A descender's front plate ends in an open hook, and this gate closes it. Datum: gate pivot on the plate's middle plane; x right, y up, z forward.

The plate is 3 mm thick. Round the pivot its edge has a 6.9 mm radius, then runs straight towards (-17.7, -21.2) and down along x = -17.7 to y = -35. The hook's inner side runs from its tip towards (-5.1, -53.2). The hook's tip is at (6.4, -35.5); pressed inward by a thumb, the gate must let a 12 mm bar in past it, then shut just inside it. The pivot is a 6 mm sleeve from z = 1.5 to -7.7 on a 3.2 mm rivet, whose 8.5 x 1.5 mm head must lie flush in front.

A spring coil, 10.3 mm across, surrounds the sleeve behind the plate down to z = -7.7. Its leg pushes the gate shut at (5.1, -11). Behind the plate, a 13 mm rope passes up and to the left, as near as 6.4 mm to the pivot axis. A careless thumb gives 70 N. Wet gloves, grit; 20,000 a year.

The gate only keeps the carabiner in, as the plate carries the load, so it can be moulded in PA6. Two cheeks straddle the plate and are joined by a thumb edge with 17 grooves at a 1.3 mm pitch.

The slot is 3.3 mm wide at its narrowest and opens 0.6° a side, so that a slide can draw out of it. Its floor is shaped to meet the plate's edge with both its ends when the gate is pressed 31.5°, which makes the open stop. Let go, the gate comes to rest with its thumb edge on the hook's inner side, about 0.7 mm or 1.4° past where it is drawn. Open, the gate leaves 16.6 mm to the hook's tip.

Behind the plate the rear cheek has a hump over the spring, with a wall of about 1.5 mm at its back. Along the hump's rounded right edge the wall thins to about 0.9 mm, and near (5.5, 2), where the gate's outline leans in toward the coil, to about 0.6 mm for some 3 mm. PA6 still fills so short a stretch from the thicker walls beside it. Toward the rope it is cut back to about 5 mm from the pivot. That leaves 3.4 mm of nylon beside the 3.3 mm rivet hole, about one diameter. It is the least I accept, and the rope allows no more. The spring's back lies open there.

In front, an 8.8 mm recess sinks the rivet's head.

CAD program (FreeCAD, mm):

```python
"""Gate."""

import FreeCAD as App
import Part
from FreeCAD import Vector
from math import atan2, cos, degrees, radians, sin, tan

GATE_OUTLINE = [(2.3, 13.6, 6.6), (-19.7, -10.2, 48), (-19.7, -34.8, 2.5), (-6, -34.7, 16), (2.9, -40.2, 4.5),
                (6.7, -33.6, 5), (9.3, -7, 8)]
GATE_FRONT, GATE_REAR, GATE_EDGE, GATE_SLOT, DRAFT = 4.6, -6.2, 2, 3.3, 1
GATE_FLOOR = [(2.6, -42), (2.6, -39), (5.6, -5.3), (10, -2.7)]  # of the slot; both its ends meet the plate when the gate is pressed
CORE_X, CORE_Y = (-30, 10), (-42, 12)
CHANNEL_X, CHANNEL_Y, CHANNEL_Z, CORE_DRAFT = GATE_FLOOR[2][0], (5.6, -16), -7.75, 0.6  # room for the spring
HUMP, HUMP_Z, HUMP_EDGE = [(7.4, 12, 0), (-25, 12, 0), (-25, -18, 0), (6.4, -18, 3)], -9.3, 2.4  # over that room; it peeps past the plate's rounded edge
ROPE_RELIEF = [(2.5, 4.5, 0.5), (6.5, 12, 0), (-20, 12, 0), (-20, -12.5, 0), (-1.3, 5.8, 5)]  # the rear cheek clears the 13 mm rope, gate shut or pressed
THUMB_RIBS, THUMB_PITCH, THUMB_START, THUMB_D = 17, 1.3, 3, 0.7
RIVET_HEAD_H = 1.5
RIVET_SINK = 8.8
RIVET_HOLE = 3.3


def polar(r, angle, about=(0, 0)):
    return about[0] + r * cos(radians(angle)), about[1] + r * sin(radians(angle))


def bearing(point, about=(0, 0)):
    return degrees(atan2(point[1] - about[1], point[0] - about[0]))


def rounded(corners, z=0, inset=0):
    """A closed outline from its corners."""
    bends = []
    for i, (x, y, r) in enumerate(corners):
        corner = Vector(x, y, z)
        back = (Vector(*corners[i - 1][:2], z) - corner).normalize()
        ahead = (Vector(*corners[(i + 1) % len(corners)][:2], z) - corner).normalize()
        half = back.getAngle(ahead) / 2
        inward = (back + ahead).normalize()
        # the corners run anticlockwise; a hollow one grows as the outline shrinks
        shrink = inset if ahead.cross(back).z > 0 else -inset
        corner = corner + inward * (shrink / sin(half))
        if r:
            r -= shrink
        start = corner + back * (r / tan(half))
        end = corner + ahead * (r / tan(half))
        middle = corner + inward * (r / sin(half) - r) if r else None
        bends.append((start, middle, end))
    edges = []
    for i, (start, middle, end) in enumerate(bends):
        if middle:
            edges.append(Part.Arc(start, middle, end).toShape())
        edges.append(Part.LineSegment(end, bends[(i + 1) % len(bends)][0]).toShape())
    return Part.Wire(edges)


def drafted(corners, height, z=0):
    """An outline raised from z, its walls leaning in."""
    top = rounded(corners, z + height, height * tan(radians(DRAFT)))
    return Part.makeLoft([rounded(corners, z), top], True, True)


def top_edges(shape):
    return max(shape.Faces, key=lambda face: face.CenterOfMass.z).Edges


GATE_MID = (GATE_FRONT + GATE_REAR) / 2


def gate_hump():
    """The rear cheek stands further out over the spring."""
    hump = drafted(GATE_OUTLINE, GATE_MID - HUMP_Z).common(drafted(HUMP, GATE_MID - HUMP_Z))
    hump = hump.makeFillet(HUMP_EDGE, top_edges(hump))
    return hump.mirror(Vector(0, 0, GATE_MID / 2), Vector(0, 0, 1))


def gate_body():
    (x0, y0, _), (x1, y1, _) = GATE_OUTLINE[-1], GATE_OUTLINE[-2]
    down = bearing((x1, y1), (x0, y0))
    thumb_ribs = [
        Part.makeCone(THUMB_D / 2, THUMB_D / 2 + 0.15, GATE_FRONT - GATE_MID,
                      Vector(*polar(THUMB_START + i * THUMB_PITCH, down, (x0, y0)), GATE_MID))
        for i in range(THUMB_RIBS)
    ]
    front = drafted(GATE_OUTLINE, GATE_FRONT - GATE_MID, GATE_MID)
    front = front.makeFillet(GATE_EDGE, top_edges(front)).cut(thumb_ribs)
    rear = front.mirror(Vector(0, 0, GATE_MID), Vector(0, 0, 1))
    body = front.fuse(rear).removeSplitter()
    body = body.fuse(gate_hump()).removeSplitter()
    return body.cut(drafted(ROPE_RELIEF, -HUMP_Z, HUMP_Z))


def gate_core():
    """The slot that straddles the plate, with the channel for the spring behind it."""
    (left, right), (bottom, top) = CORE_X, CORE_Y
    length = right - left
    spread = length * tan(radians(CORE_DRAFT))
    narrow, wide = GATE_SLOT / 2, GATE_SLOT / 2 + spread

    def channel_section(x, grow):
        y0, y1 = CHANNEL_Y[1] - grow, CHANNEL_Y[0] + grow
        z0, z1 = CHANNEL_Z - grow, grow
        return Part.makePolygon([Vector(x, y0, z0), Vector(x, y1, z0), Vector(x, y1, z1), Vector(x, y0, z1),
                                 Vector(x, y0, z0)])

    # the channel narrows from its open end towards the floor
    channel = Part.makeLoft([channel_section(CHANNEL_X - length, spread), channel_section(CHANNEL_X, 0)], True, True)
    corner = max(channel.Edges, key=lambda edge: edge.CenterOfMass.x + edge.CenterOfMass.y)
    channel = channel.makeFillet(CHANNEL_X - 0.2, [corner])

    points = [Vector(x, y, HUMP_Z) for x, y in [*GATE_FLOOR, (right, top), (left, top), (left, bottom)]]
    floor = Part.Face(Part.makePolygon(points + points[:1])).extrude(Vector(0, 0, -2 * HUMP_Z))

    points = [Vector(x, bottom, z) for x, z in [(right, narrow), (left, wide), (left, -wide), (right, -narrow)]]
    slot = Part.Face(Part.makePolygon(points + points[:1])).extrude(Vector(0, -2 * bottom, 0))
    return slot.fuse(channel).removeSplitter().common(floor)


def rivet_holes():
    head = Part.makeCylinder(RIVET_SINK / 2, RIVET_HEAD_H, Vector(0, 0, GATE_FRONT - RIVET_HEAD_H))
    return Part.makeCylinder(RIVET_HOLE / 2, GATE_FRONT - HUMP_Z, Vector(0, 0, HUMP_Z)).fuse(head).removeSplitter()


result = gate_body().cut(gate_core()).cut(rivet_holes()).removeSplitter()
Part.show(result)
```
